- One half of a toy robot's rigid fist. It holds nothing, but should show fingers and a thumb.
- Datum: the wrist's axis at the cuff's lower face. The fist parts on a plane through this axis, and so does the cuff.
- Cuff opening: 18.2 mm wide and 14.2 deep, centred on the axis, through an end wall 1.3 thick. The cuff's two halves close round the wrist. Above the wall there is at least 25 × 20 of room, 6 high.
- The mating half has two sockets, 2.3 across: one 4.3 outward and 21.2 below the datum, one 9.6 outward and 8.9 below.
- The fist must not turn in the cuff.
- Load on the whole fist: 67 N downward for ten seconds, acting 11 to the side of the datum.
- Two a robot, 200,000 a year.

What holds a hand that a child will tug? Here a flange does, trapped inside the cuff. The neck is 18 × 14 mm over both halves, and being rectangular it can't turn. Above the cuff's wall a flange 2.2 thick stands 2 beyond it all round.

The pull acts 11 to the side, about 740 N mm. With 1.9 walls the closed neck has a section modulus of 486 mm³, so it bends at some 1.5 MPa.

Below the cuff the fist is a hollow shell of 1.25, moulded in grey ABS. Knuckle guard and thumb are part of it, and grooves 0.35 deep draw the fingers. Two tapered pegs, 2.2 across and 2 long, line up the seam while the halves are cemented. The hollow is open along the whole joint, so one core forms it.

The part in build123d (millimetres):

```python
"""Fist peg half, drawn where it hangs on the robot: x outward from the robot's middle, y up from the floor, z out from the parting plane.
The brief's datum is at (74.04, 94.09, 0). The wrist's axis leans 10 degrees, its top toward the robot; the brief places the sockets across and along it."""

import math
from bisect import bisect
from functools import cache
from itertools import accumulate, pairwise
from build123d import *

WALL = 1.5
SKIN = 1.25  # of the sculpted shells
DRAFT = 1.5
PIN_DRAFT = 0.8
UNDER = 1  # sculpted bodies start this far behind their parting plane
FAR = 42  # beyond every shell
PLAY = 0.15  # a side, between moulded pieces that move
LINE_W, LINE_DEEP = 0.7, 0.35  # panel lines
PILOT = 1.75
BOSS = 4.4
SPIGOT = 1.2
PEG, PEG_L = 2.2, 2


def box(x0, x1, y0, y1):
    return [(x0, y0), (x1, y0), (x1, y1), (x0, y1)]


CUFF = [(94, 55.5, 91.5, 14.5, 2.2), (97.5, 53, 94, 17, 2.2), (105, 52.5, 95, 18.4, 2.2)]
CUFF_AT, CUFF_TILT = (73, 100), 10
WRIST_W, WRIST_H, WRIST_WALL, WRIST_FLANGE, WRIST_FLANGE_T = 18, 7, 1.9, 2, 2.2
FIST = [(65, 76, 81.5, 3.5, 2.2), (67, 72.5, 86, 8, 2.3), (72, 72.5, 90.5, 12, 2.5), (80, 76.5, 93.5, 15, 2.6), (87, 74.5, 92.5, 14.6, 2.6), (92, 64, 91.5, 14, 2.6), (100, 60, 89, 12.5, 2.5)]
THUMB = [(72.5, 64, 69, 2.6, 2), (75, 61.5, 70, 4.6, 2.2), (82, 58.5, 68, 6.2, 2.3), (89, 58.5, 70, 8.6, 2.4), (98, 60.5, 75.5, 10.5, 2.4)]
FIST_GUARD = [(74, 99), (80.5, 90.4), (83.1, 84.4), (97, 83), (97, 102)]
FINGER_LINES = [[(75, 81), (96, 78)], [(57, 82), (71.4, 81.2)]]
FIST_LINE = [(96, 92), (88, 91.6), (87, 90.4), (87.4, 87.6), (88.4, 86.8), (96, 85.8)]
FIST_PEGS = [(82, 74), (85, 87)]
UP = (Align.CENTER, Align.CENTER, Align.MIN)
CUT, KEEP = Mode.SUBTRACT, Mode.INTERSECT


def slope(degrees):
    return math.tan(math.radians(degrees))


def eased(rows):
    """A curve through the rows that never overshoots them: a function of 0 to 1, and its length."""
    steps = [math.hypot(b[0] - a[0], max(abs(q - p) for p, q in zip(a[1:4], b[1:4]))) for a, b in pairwise(rows)]
    rates = [[(q - p) / h for p, q in zip(a, b)] for (a, b), h in zip(pairwise(rows), steps)]
    turns = [rates[0], *([2 * p * q / (p + q) if p * q > 0 else 0 for p, q in zip(a, b)] for a, b in pairwise(rates)), rates[-1]]
    run = [0, *accumulate(steps)]

    def row(share):
        k = min(max(bisect(run, share * run[-1]) - 1, 0), len(steps) - 1)
        h = steps[k]
        t = (share * run[-1] - run[k]) / h
        return [(1 + 2 * t) * (1 - t) ** 2 * a + t * (1 - t) ** 2 * h * p + t * t * (3 - 2 * t) * b + t * t * (t - 1) * h * q
                for a, b, p, q in zip(rows[k], rows[k + 1], turns[k], turns[k + 1])]

    return row, run[-1]


def on_row(row, turn):
    """The point of a row's half section at turn, which runs from 0 to 1."""
    y, x0, x1, high, full = row
    half, high = (x1 - x0) / 2, high + UNDER
    c, s = math.cos(math.pi * turn), math.sin(math.pi * turn)
    reach = (abs(c) ** full + abs(s) ** full) ** (-1 / full)
    return Vector((x0 + x1) / 2 + (half - slope(DRAFT) * high * reach * s) * reach * c, y, high * reach * s - UNDER)


def hull(rows, grow=0, start=None, end=None, turn=0, about=(0, 0)):
    """Half a sculpted body, lofted along y through rows (fullness 2 is an ellipse, 5 nearly square).
    grow offsets its surface, start and end shorten it, and turn swings it about a point of the parting plane."""
    row, length = eased(rows)
    heights = [row(k / 400)[0] for k in range(401)]
    ends = [0, 1]
    for i, y in enumerate((start, end)):
        if y is not None:
            k = min(max(bisect(heights, y), 1), 400)
            ends[i] = (k - 1 + (y - heights[k - 1]) / (heights[k] - heights[k - 1])) / 400
    count = min(max(round(length * (ends[1] - ends[0]) / 3), 5), 24)
    grid = []
    for i in range(count + 1):
        share = ends[0] + (ends[1] - ends[0]) * i / count
        here, before, after = row(share), row(share - 0.5 / count), row(share + 0.5 / count)
        line = []
        for t in (j / 18 for j in range(19)):
            normal = (on_row(after, t) - on_row(before, t)).cross(on_row(here, min(t + 0.02, 1)) - on_row(here, max(t - 0.02, 0)))
            line.append(on_row(here, t) + normal.normalized() * grow)
        line[0].Z = line[-1].Z = -UNDER
        if i in (0, count):  # flat ends, with draft
            level = sum(p.Y for p in line) / len(line)
            line = [Vector(p.X, level + p.Z * slope(DRAFT) * (-1 if i else 1), p.Z) for p in line]
        grid.append(line)
    sheet = Face.make_surface_from_array_of_points(grid, tol=0.04, min_deg=3)
    first, *rims, last = sorted(sheet.edges(), key=lambda e: (e @ 0).Y + (e @ 1).Y)
    chords = [Edge.make_line(e @ 0, e @ 1) for e in (first, last)]
    solid = Solid(Shell([sheet, Face(Wire([first, chords[0]])), Face(Wire([last, chords[1]])), Face(Wire([*rims, *chords]))])).fix()
    return solid.rotate(Axis((*about, 0), (0, 0, 1)), turn) if turn else solid


def outline(points, z=0, grow=0):
    """A closed wire through the points, grown outward."""
    flat = [Vector(*p[:2]) for p in points]
    way = math.copysign(1, sum(a.cross(b).Z for a, b in zip(flat, flat[1:] + flat[:1])))
    moved = []
    for before, here, after in zip(flat[-1:] + flat[:-1], flat, flat[1:] + flat[:1]):
        a, b = ((q - p).normalized().cross(Vector(0, 0, way)) for p, q in ((before, here), (here, after)))
        moved.append(here + (a + b) * (grow / (1 + a.dot(b))) + Vector(0, 0, z))
    straight = lambda k: (flat[k] - flat[k - 1]).cross(flat[(k + 1) % len(flat)] - flat[k]).length < 1e-6
    corners = [k for k, p in enumerate(points) if len(p) == 2 and not straight(k)]
    runs = [(moved * 2)[i:j + 1] for i, j in pairwise([*corners, corners[0] + len(points)])]
    curved = [any(len(p) > 2 for p in (points * 2)[i:j]) for i, j in pairwise([*corners, corners[0] + len(points)])]
    return Wire([Edge.make_spline(run) if curve else Edge.make_line(run[0], run[-1]) for run, curve in zip(runs, curved)])


def prism(points, z0=-0.5, z1=FAR, grow=0, draft=DRAFT, true_at=None):
    """An outline drawn from z0 to z1, narrowing upward by draft; it has its true size at z0 or at true_at."""
    at = z0 if true_at is None else true_at
    return Solid.make_loft([outline(points, z, grow - (z - at) * slope(draft)) for z in (z0, z1)], ruled=True)


def pocket(points, z0, z1=FAR, grow=0):
    """The same, widening upward: a pocket seen from outside, or a rib or pad seen from inside."""
    return prism(points, z0, z1, grow, draft=-PIN_DRAFT)


def shared(body, *limits):
    with BuildPart() as part:
        add(body)
        add(limits, mode=KEEP)
    return part.part


def less(body, *tools):
    with BuildPart() as part:
        add(body)
        add(tools, mode=CUT)
    return part.part


def panel_lines(rows, lines, high=0):
    """What is cut from a body to groove it along these lines."""
    strips = []
    for line in lines:
        flat = [Vector(p) for p in line]
        ways = [(b - a).normalized() for a, b in pairwise(flat)]
        across = [(a + b).cross(Vector(0, 0, 1)) * (LINE_W / 2 / (1 + a.dot(b))) for a, b in zip(ways[:1] + ways, ways + ways[-1:])]
        edge = [p + n for p, n in zip(flat, across)] + [p - n for p, n in zip(flat, across)][::-1]
        strips.append(pocket([(p.X, p.Y) for p in edge], -0.4, 30, grow=-0.08))
    return less(Compound(strips), hull(rows, high - LINE_DEEP))


def taper(d, z0, z1, draft=PIN_DRAFT, mode=Mode.ADD):
    """A round pin, boss or hole of d at z0, which widens toward z1."""
    wide = d + 2 * abs(z1 - z0) * slope(draft)
    with Locations((0, 0, min(z0, z1))):
        if draft:
            Cone(*((d / 2, wide / 2) if z1 > z0 else (wide / 2, d / 2)), abs(z1 - z0), rotation=(0, 0, 37), align=UP, mode=mode)
        else:
            Cylinder(d / 2, abs(z1 - z0), rotation=(0, 0, 37), align=UP, mode=mode)


def peg_posts(spots, socket=False):
    """In a room: posts that carry a locating peg, or take one."""
    with Locations(*spots):
        taper(PEG + 1.9 if socket else PEG + 0.6, -2, FAR, mode=CUT)
        if socket:
            taper(PEG - 0.1, 3 * PEG_L + 0.5, -1.5)


def shell(skin, room, screws=(), pegs=()):
    """A half shell: its skin less its room, with spigots and pegs that stand past the parting."""
    add(skin)
    add(room, mode=CUT)
    if screws or pegs:
        add(spigots(screws, pegs))


def spigots(screws, pegs):
    with BuildPart() as part:
        for spot in screws:
            with Locations(spot):
                taper(BOSS, 0, -SPIGOT, draft=-2)
                taper(PILOT + 0.04, 0, -SPIGOT, draft=3, mode=CUT)
        for spot in pegs:
            with Locations(spot):
                taper(PEG, 0, -PEG_L, draft=-2)
    return part.part


CUFF_FRAME = Pos(*CUFF_AT) * Rot(0, 0, CUFF_TILT) * Pos(-CUFF_AT[0], -CUFF_AT[1])
WRIST = box(CUFF_AT[0] - WRIST_W / 2, CUFF_AT[0] + WRIST_W / 2, CUFF[0][0] - 1.5, CUFF[0][0] + WALL + 1)


def below_cuff(inset):
    return CUFF_FRAME * prism(box(45, 105, 50, CUFF[0][0] - PLAY - inset), draft=0.5)


@cache
def fist_skin():
    with BuildPart() as skin:
        add(less(hull(FIST), panel_lines(FIST, FINGER_LINES[:1])))
        add(less(hull(THUMB), panel_lines(THUMB, FINGER_LINES[1:])))
        add(less(shared(hull(FIST, 0.7), prism(FIST_GUARD, true_at=14)), panel_lines(FIST, [FIST_LINE], 0.7)))
        add(below_cuff(0), mode=KEEP)
        top = CUFF[0][0] + WALL + PLAY
        add(CUFF_FRAME * prism(WRIST, -0.6, WRIST_H))
        add(CUFF_FRAME * prism(box(WRIST[0][0] - WRIST_FLANGE, WRIST[1][0] + WRIST_FLANGE, top, top + WRIST_FLANGE_T), -0.7, WRIST_H + WRIST_FLANGE, draft=PIN_DRAFT))
        split(bisect_by=Plane.XY)
    return skin.part


@cache
def fist_room(socket):
    with BuildPart() as room:
        add(hull(FIST, -SKIN))
        add(hull(THUMB, -SKIN))
        add(below_cuff(WALL), mode=KEEP)
        add(CUFF_FRAME * prism(box(WRIST[0][0] + WRIST_WALL, WRIST[1][0] - WRIST_WALL, CUFF[0][0] - 3, CUFF[0][0] + 6), -0.7, WRIST_H - WRIST_WALL))
        peg_posts(FIST_PEGS, socket)
    return room.part


with BuildPart() as part:
    shell(fist_skin(), fist_room(False), pegs=FIST_PEGS)

result = part.part
```
